Wanted: the lid of a small sealed case that holds a drone's flight computer, inside a nose that lets in damp air.

- The case is 80 × 72 mm with 6 mm corners. A flat gasket 0.5 mm thick lies on its rim, which is 1.8 mm wide.
- Four M3 screws go down into the case at ±35 and ±31 mm from the centre.
- Two rubber grommets carry the leads straight up from the board. Each needs an opening of 10 × 42 mm with 2 mm corners, centred 23 mm in front of and behind the centre, in a panel 2.5 mm thick.
- Other leads cross 16 mm above the gasket.
- The board's heat leaves through case and lid into nearly still air.
- The lid must press the thin gasket evenly between screws up to 70 mm apart.
- 5,000 a year.

Even pressure on a thin gasket needs a stiff plate, and heat needs metal with surface. A die casting in A380 can give both, and can come out of the die with every opening finished.

The plate is 2.5 mm thick, as the grommets require, with a flat underside for the gasket. Between the two slots stand seven ribs, 30 mm long and 5.5 mm high, at 8 mm spacing. Their sides add about 2,300 mm² to the 4,900 mm² of plate that the slots leave, some 47 % more surface for still air, and they stiffen the middle. Their tops are 8 mm above the gasket, well under the leads that cross at 16 mm.

The edges need ribs of their own, or the gasket would not be pressed evenly. Beside each slot a strip only 12 mm wide and 2.5 mm thick spans the 62 mm between two screws. At 1 MPa on the gasket, or 1.8 N per mm of rim, it alone would bow about 0.3 mm as a beam resting on its screws, while the gasket is squeezed by only some 0.1 mm. So each of the lid's four edges has an upright rib 3 mm thick and 8 mm high, 1 mm in from the edge and ending 5 mm short of the screws' centres. That cuts the bow to about 0.02 mm, and at 10.5 mm above the gasket the ribs still clear the leads. Their sides also give the air another 3,600 mm² or so. The underside then gets a light facing cut, since a casting of this size is flat only within about 0.2 mm. It is cast 0.5 mm thicker below, so that the cut leaves the grommets their 2.5 mm. The case's rim is cast too, and needs the same cut: its designer is asked to cast it 0.5 mm higher and to face it back to its height.

Slots and screw holes all taper 4° downward, so plain pins in the die form them. The holes narrow from 3.7 to about 3.35 mm, which still passes an M3 screw. Nothing is drilled; apart from the facing cut, the lid is only tumbled and painted.

The part in CadQuery (millimetres):

```python
"""Computer lid."""

import cadquery as cq

DRAFT = 4
WALL = 2.5
BOTH = (1, -1)

COMPUTER = (80, 72, 6)  # length, width, corner radius
COMPUTER_SCREWS = [(a * 35, b * 31) for a in BOTH for b in BOTH]
LID_SLOT = (10, 42, 2)
LID_SLOT_X = 23


def pad(size, at, height):
    """A drafted extrusion of a rounded rectangle, full size at its start."""
    length, width, r = size
    outline = cq.Sketch().rect(length, width).vertices().fillet(r)
    return cq.Workplane("XY", origin=at).placeSketch(outline).extrude(height, taper=DRAFT)


lid = pad(COMPUTER, (0, 0, 0), WALL)  # full size at the gasket's face

for k in range(-3, 4):
    lid = lid.union(pad((30, 2.4, 1), (0, 8 * k, 2), 6))

for s in BOTH:
    # they keep the edges from bowing between the screws
    # they end clear of the screws' heads
    lid = lid.union(pad((3, 52, 1), (s * 37.5, 0, 2), WALL + 6))
    lid = lid.union(pad((60, 3, 1), (0, s * 33.5, 2), WALL + 6))

for s in BOTH:
    lid = lid.cut(pad(LID_SLOT, (s * LID_SLOT_X, 0, WALL), -WALL))

screw_holes = (
    cq.Workplane("XY", origin=(0, 0, WALL))
    .pushPoints(COMPUTER_SCREWS)
    .circle(3.7 / 2)
    .extrude(-WALL, taper=DRAFT)
)
lid = lid.cut(screw_holes)

result = lid
```
